The rod joins thumb knob and piston in a spring-driven desoldering pump, and a cross button holds it when cocked. The datum is the piston's rear face; distances run towards the knob.

- Piston: M4 thread, 10.6 mm deep, in acetal.
- Knob: M3 thread, in a 4.5 mm seat whose floor lies at 57.1 mm. The thread ends 5.15 mm beyond that floor.
- Guide: a 5.1 mm reamed hole, through which the rod is fitted from the piston end.
- Button: 6.4 mm thick along the rod, sprung against it from one side. When cocked, its front face is at 44.5 mm and must hold 21 N with at least 0.8 mm of catch. The thumb can push the rod 4.25 mm further, and the button must then yield and come back.
- A knock of 50 N across the knob acts at 60.3 mm.
- The shank slides greased, 100,000 shots.

Quantity: 30,000 a year.

The knock decides the material. The catch needs a neck, and at its front the lever is 60.3 − 44.5 = 15.8 mm. A 3 mm neck then sees 790 / 2.65 = 298 MPa, more than aluminium 6061-T6 stands. Stainless 303 does it if the bar is cold-drawn. Stock 5 mm bright bar fits the guide as it comes, so it is sawn, only the ends are turned, and the rod is passivated.

The neck gives 1 mm of catch behind a square shoulder, which can't push the button out. A 0.15 mm chamfer leads the shoulder back into the guide and leaves 0.85 mm of that catch.

The neck is 7.4 mm long, 1 mm more than the button. A 2.3 mm taper then rises to a 4 mm collar, so the extra push moves the button aside by only 0.5 mm.

The collar's end seats in the knob and the shank's end on the piston. Both studs, M3 × 4.4 mm and M4 × 9.5 mm long, have a relief at the root so the shoulders close.

The part in FreeCAD (millimetres):

```python
"""Rod. z = 0 is the shoulder that bears on the piston."""

import FreeCAD as App
import Part
from FreeCAD import Vector

BARREL_L = 76.5
PLUG_L = 6  # the cap's threaded plug, screwed into the barrel
CAP_L = 10.5
CAP_RECESS_DEPTH = 3
ROD_D = 5  # bright bar h9
ROD_OUT = 36  # from cap to knob: the whole stroke
NECK_D, NECK_L, TAPER_L = 3, 7.4, 2.3
LATCH_CHAMFER = 0.15  # leads the latch shoulder back into the rear guide
COLLAR_D, COLLAR_L = 4, 2.6
KNOB_THREAD_D = 3
KNOB_STUD_L = 4.4
PISTON_THREAD_D = 4
PISTON_STUD_L = 9.5
KNOB_RELIEF_D, KNOB_RELIEF_L = 2.3, 1
PISTON_RELIEF_D, PISTON_RELIEF_L = 3, 1.5
STUD_CHAMFER = 0.4
KNOB_SEAT_DEPTH = 0.3
BUFFER_L = 7.5
BUFFER_GAP = BUFFER_L - 0.2  # rubber buffer between piston and cap, squeezed 0.2 by the main spring
RECESS_X = BARREL_L - PLUG_L + CAP_RECESS_DEPTH
ROD_X = RECESS_X - BUFFER_GAP
KNOB_X = BARREL_L + CAP_L + ROD_OUT
SHOULDER_X = KNOB_X - COLLAR_L - TAPER_L - NECK_L
SHANK_L = SHOULDER_X - ROD_X
ROD_L = KNOB_X + KNOB_SEAT_DEPTH - ROD_X  # between the seats of piston and knob

neck_end = SHANK_L + NECK_L
rod_end = ROD_L + KNOB_STUD_L
profile = [
    (0, -PISTON_STUD_L),
    (PISTON_THREAD_D / 2 - STUD_CHAMFER, -PISTON_STUD_L),
    (PISTON_THREAD_D / 2, -PISTON_STUD_L + STUD_CHAMFER),
    (PISTON_THREAD_D / 2, -PISTON_RELIEF_L),
    (PISTON_RELIEF_D / 2, -PISTON_RELIEF_L),
    (PISTON_RELIEF_D / 2, 0), (ROD_D / 2, 0),
    (ROD_D / 2, SHANK_L - LATCH_CHAMFER), (ROD_D / 2 - LATCH_CHAMFER, SHANK_L),
    (NECK_D / 2, SHANK_L), (NECK_D / 2, neck_end),
    (COLLAR_D / 2, neck_end + TAPER_L), (COLLAR_D / 2, ROD_L),
    (KNOB_RELIEF_D / 2, ROD_L), (KNOB_RELIEF_D / 2, ROD_L + KNOB_RELIEF_L),
    (KNOB_THREAD_D / 2, ROD_L + KNOB_RELIEF_L),
    (KNOB_THREAD_D / 2, rod_end - STUD_CHAMFER),
    (KNOB_THREAD_D / 2 - STUD_CHAMFER, rod_end),
    (0, rod_end),
]
points = [Vector(r, 0, z) for r, z in profile]
face = Part.Face(Part.makePolygon(points + points[:1]))
rod = face.revolve(Vector(0, 0, 0), Vector(0, 0, 1), 360)

result = rod
Part.show(result)
```
